We need a tray for three small electronic modules in the nose of a spraying drone, inside the sealed body. Dimensions are in mm from the body's centre, nose at −x.

It rests on four plastic bosses at (−88, ±30) and (−166, ±40), which take 2.9 mm tapping screws. The modules stick on top with foam tape: a power module 30 × 52 at (−107, 0), a receiver 36 × 24 at (−146, −21) and a pump driver 36 × 24 at (−146, 21). Together they weigh 82 g and see bumps of 3 g. Two round screw wells of 7.3 radius stand at (−181, ±32) and must stay clear. The tray mustn't short a chafed lead. Quantity: 400 a year.

At 3 g the modules weigh only 2.4 N, so stiffness is no problem and insulation decides the material. Phenolic laminate 1.5 mm thick does both jobs. It is routed and drilled from sheet, which needs no tool of its own.

The outline follows the modules and screws. It is 94 mm wide at the nose edge, 104 mm at its widest and 72 mm at the back. The nose edge stops at x = −173, which leaves 0.7 mm to the screw wells and 7 mm from the front holes' centres to the edge. The holes are 3.4 mm, loose on a 2.9 mm screw, so the moulded bosses needn't be exactly on pitch. Corners have a 5 mm radius.

CAD program (build123d, mm):

```python
"""Nose plate."""

from build123d import *

M3_CLEAR = 3.4
NOSE_SCREWS = [(x, s * y) for x, y in ((-88, 30), (-166, 40)) for s in (1, -1)]
PLATE_THICK = 1.5
NOSE_OUTLINE = [(-173, 47), (-125, 52), (-82, 36)]
CUT = Mode.SUBTRACT


def mirrored(half):
    return [*half, *((x, -y) for x, y in reversed(half))]


def laminate_plate(corners, holes):
    with BuildSketch() as plate:
        Polygon(*reversed(mirrored(corners)), align=None)
        fillet(plate.vertices(), 5)
        with Locations(*holes):
            Circle(M3_CLEAR / 2, mode=CUT)
    return plate.sketch


with BuildPart() as plate:
    extrude(laminate_plate(NOSE_OUTLINE, NOSE_SCREWS), PLATE_THICK, dir=(0, 0, 1))

result = plate.part
```
